The water-cooled thickness sensor of a vacuum coater hangs from a 26 mm hole in the chamber's 12 mm lid, and this part closes the hole, holds the sensor and brings its services through. From the hole's axis and the lid's vacuum face: a 30 × 2 mm O-ring seals on that face, a 1 mm washer and a standard 1-14 nut 11 mm high clamp on the air side, the chamber wall is 22.6 mm away, and two 4.76 mm stainless water tubes pass 5.5 mm outward and 6 mm to either side. A stainless BNC jack, with a 13 mm flange on the air side and a stem 6 mm across and 49 mm long, also passes through; tubes and jack are fixed vacuum-tight before the nut goes on over them, air presses the part inward with about 80 N, baking reaches 100 °C, and 12 are made a year.

Air pushes this bolt away from its seat, so the nut has to keep the O-ring closed. The head is on the vacuum side, 38 mm across, which leaves 3.6 mm to the chamber wall. Its groove is 1.55 mm deep and squeezes the 2 mm cord by 0.45 mm before metal meets metal.

It is turned from 304L, which welds to the jack and brazes to the tubes. The shank is 25.4 mm, threaded 1-14. With the 8 mm head it is 49 mm long, the length of the jack's stem.

The nut must pass over everything on top. The jack therefore sits 5 mm off centre, opposite the tubes: its flange reaches 11.5 mm from the axis, and the nut's bore is about 11.7 mm in radius. The tubes' 4.9 mm holes leave 0.07 mm all round for filler and about 1 mm of wall to the thread's root.

Two flats, 32 mm apart, hold the sensor's heading while the nut is tightened. They end 2.45 mm short of the groove.

The model, in build123d:

```python
"""Crystal bolt."""

from functools import cache
from build123d import *

BOLT_D = 25.4
BOLT_HEAD_D = 38
BOLT_HEAD_H = 8
BOLT_FLATS = 32
BOLT_FLAT_H = 4
CRYSTAL_BOLT_L = 41
BNC_X = -5
TUBE_X = 5.5
TUBE_Y = 6
TUBE_SEAT = 4.9
RING_SEAT = 1.55
BOLT_GROOVE = (29.8, 35)


def lifted(places, z):
    return [place * Pos(0, 0, z) for place in places]


CUT = Mode.SUBTRACT
HERE = [Location()]


def block(x0, x1, y0, y1, z0, z1, mode=Mode.ADD):
    with Locations(((x0 + x1) / 2, (y0 + y1) / 2, (z0 + z1) / 2)):
        Box(abs(x1 - x0), abs(y1 - y0), abs(z1 - z0), mode=mode)


def disc(d, z0, z1, places=HERE, mode=Mode.ADD):
    with Locations(*lifted(places, (z0 + z1) / 2)):
        Cylinder(d / 2, abs(z1 - z0), mode=mode)


def turned(*profile, place=HERE[0], mode=Mode.ADD):
    """Revolves a closed profile of (diameter, z) about the place's z."""
    with BuildSketch(Plane(place * Plane.XZ.location)) as outline:
        with BuildLine():
            Polyline(*((d / 2, z) for d, z in profile), close=True)
        make_face()
    revolve(outline.sketch, Axis(place), mode=mode)


def groove(bore, outside, z0, z1, place=HERE[0]):
    turned((bore, z0), (outside, z0), (outside, z1), (bore, z1), place=place, mode=CUT)


def baseplate_bolt(length):
    """1-14 baseplate bolt: the head seals on the vacuum side at z = 0."""
    turned((0, -BOLT_HEAD_H), (BOLT_HEAD_D - 1, -BOLT_HEAD_H), (BOLT_HEAD_D, 0.5 - BOLT_HEAD_H), (BOLT_HEAD_D, 0), (BOLT_D, 0), (BOLT_D, length - 1.2), (BOLT_D - 2.4, length), (0, length))
    groove(*BOLT_GROOVE, -RING_SEAT, 0)
    for side in (-1, 1):  # spanner flats
        block(side * BOLT_FLATS / 2, side * BOLT_HEAD_D, -BOLT_HEAD_D, BOLT_HEAD_D, -BOLT_HEAD_H, BOLT_FLAT_H - BOLT_HEAD_H, CUT)


@cache
def make_crystal_bolt():
    with BuildPart() as piece:
        baseplate_bolt(CRYSTAL_BOLT_L)
        disc(TUBE_SEAT, -BOLT_HEAD_H, CRYSTAL_BOLT_L, [Pos(TUBE_X, y) for y in (-TUBE_Y, TUBE_Y)], CUT)
        disc(6.1, -BOLT_HEAD_H, CRYSTAL_BOLT_L, [Pos(BNC_X, 0)], CUT)
    return piece.part


result = make_crystal_bolt()
```
